- Rod between the hub and the grip of the lever that starts and stops a grinding machine's wheel approach and table traverse.
- Hub: an M8 hole, leaning out 15 degrees from square to the pivot's axis. Measured along the hole from that axis, the hub's round surface is at 23 mm, and the valve's stem closes the hole at 9 mm.
- Grip: tapered plastic knob, 50 mm long, with an M8 hole 16 mm deep and a flat end 16 mm in diameter.
- The valve swings through 60 degrees. Its ball detent lets go at about 80 N x 30 mm = 2.4 N m.
- The hand should need no more than 25 N at the middle of the grip. Allow twice the actual force for a hurried pull.
- Coolant mist, wet hands. 120 a year.

Hand force sets the length. The rod's shoulder stands 25 mm from the pivot's axis, just clear of the hub, and the grip begins 62 mm further on. The grip's middle is then 25 + 62 + 25 = 112 mm out along the rod. With the lean this gives an arm of 112 x cos 15° = 108 mm, and the detent lets go at 2400 / 108 = 22 N.

The rod is turned from 10 mm free-cutting bar, with an M8 thread at each end. The inner one ends 16 mm from the shoulder, which is 9 mm from the pivot's axis, where it meets the stem. The outer one ends 14 mm beyond the shoulder, in a hole of 16 mm, so the grip seats firmly on the 10 mm shoulder.

At the hub, the rod is turned in until its end comes up tight on the stem, as a set screw does. With 15 mm in place of the 16, the end would be 1 mm short of the stem and the shoulder still clear of the hub, so use would work the rod loose and it could come out in the hand. The inner thread is also set in the hub with medium-strength threadlocker, on threads free of oil, and left to cure before the lever is used.

Each thread runs out into a relief 6 mm in diameter and 2 mm long. The one at the hub is the weakest place: at twice the force, 44 N x 88 mm / 21.2 mm³ = 183 MPa, which drawn bar of this steel carries.

Chrome keeps the bare rod clean and free of rust under wet hands.

The part in OpenSCAD (millimetres):

```openscad
// Operating lever. z runs out along the rod, from the shoulder at the hub, 25 mm from the pivot's axis.

$fn = 96;

OPERATING_L = 62;

d = 10;
long = OPERATING_L;
stud = 16;  // comes up tight on the valve's stem; set in the hub with medium-strength threadlocker
edge = 0.5;

// A closed profile of [diameter, z], revolved about z.
module turned(profile) {
    rotate_extrude()
        polygon([for (p = profile) [p[0] / 2, p[1]]]);
}

// A shaft along z. Both ends are chamfered.
turned([
    [0, -stud],
    [d - 2 - 2 * edge, -stud],
    [d - 2, -stud + edge],
    [d - 2, -2],
    [d - 4, -2],
    [d - 4, 0],
    [d, 0],
    [d, long],
    [d - 4, long],
    [d - 4, long + 2],
    [d - 2, long + 2],
    [d - 2, long + 14 - edge],
    [d - 2 - 2 * edge, long + 14],
    [0, long + 14]
]);
```
